This arm carries the rear wheel of a model motorcycle, 3,000 a year. Take the pivot as datum, with x along the arm and z up. The pivot bush is 6 mm outside and 7 mm long, between frame plates 8 mm apart. The 4 mm axle, with flats 3 mm apart, lies at x 53.7 and must shift 0.8 mm each way; M2 screws hold its ends, and the wheel's parts fill 32 mm between the arm's inner faces. The tyre is 63 mm across and 22 wide. A shock eye 4 mm wide pivots on an M2 screw at x 10.5, z 6.8. The chain runs 14 mm left of the middle, 2.6 mm wide and 2.1 mm high, round sprockets of 8.1 and 21.5 mm pitch diameter on pivot and axle. A mudguard takes three M1.6 screws, at x 15.4, 7 mm each side, and x 31, 16.6 mm right. A landing puts 17 N on the axle and 74 N on the shock.

Fork, shock clevis and chain guard in one piece call for a mould, and glass-filled nylon gives the stiffness. The arm is 8.6 mm high. That lets the left side pass out between the chain's two runs, about 0.7 mm clear of the links. If one side took the whole 17 N, bending 28 mm ahead of the axle would be 17 x 28 / 55 mm³, about 9 MPa.

The neck is 7.7 mm wide for the 8 mm frame gap. The bridge stays 1.9 mm from the tyre on the centre line with the axle fully forward. Grooves 2 mm deep hold the axle's flats, and slots let its screws move with it. Thick places are cored from below. The mould parts at half height, with slides for cross holes and grooves. The chain guard's lower finger runs forward under the left arm, so a slide from the left must also fill the gap between them, 2 to 4 mm high. The bush's seat is reamed afterwards, 0.03 mm tight.

The model, in CadQuery:

```python
"""Swingarm."""

import math
import cadquery as cq

M2_HOLE = 2.1
M2_PILOT = 1.6
M16_PILOT = 1.3
WHEELBASE = 145
REAR_R = 31.5
PIVOT, PIVOT_BORE = (92.7, 43.6), 5  # swingarm and countershaft
ARM = math.hypot(WHEELBASE - PIVOT[0], PIVOT[1] - REAR_R)
BUSH_GRIP = 0.03
AXLE_FLAT, AXLE_GROOVE, AXLE_SET = 1.5, 2, 0.8  # the axle's flats slide in a groove in each arm, so far each way to set the chain
ARM_H, ARM_IN, ARM_NECK, ARM_END = 4.3, 16, 3.85, 60.5  # half height, inner faces, half width between the plates
ARM_RIGHT = [(7, ARM_NECK, 1), (7.6, 7, 1), (10, 8.6, 2), (17, 10.6, 4), (22, 15, 8), (28, 18.6, 10), (36, 19.9, 20), (ARM_END, 19.9, 0)]
ARM_LEFT = [(7, -ARM_NECK, 1), (7.6, -7, 1), (10, -8.6, 2), (14, -10, 2), (18.4, -16.4, 0), (18.4, -17.8, 0), (26, -17.8, 6), (35, -19.9, 20), (ARM_END, -19.9, 0)]
ARM_FORK = [(ARM_END, ARM_IN + 0.6, 0), (ARM_END - 1.5, ARM_IN, 0), (41, ARM_IN, 20), (33, 14.8, 12), (25.5, 12.6, 8), (21.2, 9.4, 7), (19.5, 4, 9)]  # room for the tyre to swell at speed
PIVOT_BUSH = (6, PIVOT_BORE, 7)  # outside, inside, length
GUARD_OUTLINE = [(18.4, 10.8, 0.5), (ARM, ARM_H - 0.3, 0), (ARM, 0.3 - ARM_H, 0), (32, -11, 6), (22, -10.6, 8), (16.5, -8, 0.8), (17.6, -6.2, 0.8), (23, -8, 6),
                 (31, -7.6, 1.2), (29, -3, 0), (18.4, -3, 0)]
GUARD_SECTION = [(-16.1, 0), (-16.4, 12), (-18, 12), (-18.3, 0)]
HUGGER_SCREWS = [(15.4, -7), (15.4, 7), (31, 16.6)]
SHOCK_FOOT, CLEVIS = (10.5, 6.8), (2.1, 3.9, 6.3)  # half the gap; the outer faces of the left and the right cheek


def side(y):
    """The side view's plane at y; its normal points to the left."""
    return cq.Workplane("XZ", origin=(0, y, 0))


def level(z):
    """The top view's plane at z."""
    return cq.Workplane("XY", origin=(0, 0, z))


def outline(plane, corners, r=0):
    """A polygon with round corners: radius r, or a corner's own third number."""
    points = [cq.Vector(c[0], c[1], 0) for c in corners]
    radii = [c[2] if len(c) > 2 else r for c in corners]
    turns = []
    for k, p in enumerate(points):
        after = (k + 1) % len(points)
        a, b = points[k - 1] - p, points[after] - p
        half = a.getAngle(b) / 2
        room = [0.49 if radii[n] else 0.98 for n in (k - 1, after)]
        back = min(radii[k] / math.tan(half), room[0] * a.Length, room[1] * b.Length)
        if back > 0.01:
            a, b = a.normalized(), b.normalized()
            crown = p + (a + b).normalized() * (back * (1 - math.sin(half)) / math.cos(half))
            turns.append((p + a * back, crown, p + b * back))
        else:
            turns.append((p, None, p))
    wire = plane.moveTo(turns[-1][2].x, turns[-1][2].y)
    for start, crown, end in turns:
        wire = wire.lineTo(start.x, start.y)
        if crown is not None:
            wire = wire.threePointArc((crown.x, crown.y), (end.x, end.y))
    return wire.close()


def oblong(plane, x0, x1, y0, y1, r=0):
    return outline(plane, [(x0, y0), (x1, y0), (x1, y1), (x0, y1)], r)


def both_ways(half):
    """A half outline and its mirror image about the x axis."""
    return half + [(c[0], -c[1], *c[2:]) for c in half[::-1] if c[1]]


arm = outline(
    level(-ARM_H),
    [(0, ARM_NECK, 0), *ARM_RIGHT, *both_ways(ARM_FORK), *ARM_LEFT[::-1], (0, -ARM_NECK, 0)],
).extrude(2 * ARM_H)
arm = arm.union(side(ARM_NECK).circle(ARM_H).extrude(2 * ARM_NECK))

# the chain guard is the left arm's outer skin
guard = outline(side(-16), GUARD_OUTLINE).extrude(3)
skin = cq.Workplane("YZ").polyline(both_ways(GUARD_SECTION)).close().extrude(ARM_END)
arm = arm.union(skin.intersect(guard))

clevis = outline(
    side(CLEVIS[2]),
    [(SHOCK_FOOT[0] - 2.4, 3, 0), (SHOCK_FOOT[0] + 2.4, 3, 0), (SHOCK_FOOT[0] + 2.3, SHOCK_FOOT[1] + 2.3, 2.2), (SHOCK_FOOT[0] - 2.3, SHOCK_FOOT[1] + 2.3, 2.2)],
).extrude(CLEVIS[1] + CLEVIS[2])
arm = arm.union(clevis)
arm = arm.cut(oblong(level(-12), 5, 13.2, -CLEVIS[0], CLEVIS[0], 0.2).extrude(24))

# cored from below
for corners, r in [
    ([(14.8, -4.6), (18, -4.6), (18, 4.6), (14.8, 4.6)], 1),
    ([(9.8, 3.8), (13.4, 3.8), (13.2, 7.8), (11, 7.1)], 0.6),
    ([(9.8, -3.8), (13.4, -3.8), (13.2, -8), (11, -7.1)], 0.6),
    ([(17.4, -8.6), (19.2, -9), (21.2, -11.8), (25, -14.2), (25, -15.6), (19.6, -15.4), (16.6, -10.6)], 0.6),
]:
    arm = arm.cut(outline(level(-ARM_H), corners, r).extrude(2 * ARM_H - 1.6, taper=1))

arm = arm.cut(side(ARM_NECK).circle((PIVOT_BUSH[0] - BUSH_GRIP) / 2).extrude(2 * ARM_NECK))
arm = arm.cut(
    oblong(side(ARM_IN + AXLE_GROOVE), ARM - 2.2 - AXLE_SET, ARM_END + 1, -AXLE_FLAT - 0.07, AXLE_FLAT + 0.07)
    .extrude(2 * (ARM_IN + AXLE_GROOVE))
)
arm = arm.cut(side(21).center(ARM, 0).slot2D(2 * AXLE_SET + M2_HOLE + 0.1, M2_HOLE + 0.1).extrude(42))
arm = arm.cut(side(0).moveTo(*SHOCK_FOOT).circle(M2_HOLE / 2).extrude(CLEVIS[1]))
arm = arm.cut(side(CLEVIS[2]).moveTo(*SHOCK_FOOT).circle(M2_PILOT / 2).extrude(CLEVIS[2]))
arm = arm.cut(level(-ARM_H).pushPoints(HUGGER_SCREWS).circle(M16_PILOT / 2).extrude(2 * ARM_H))

result = arm
```
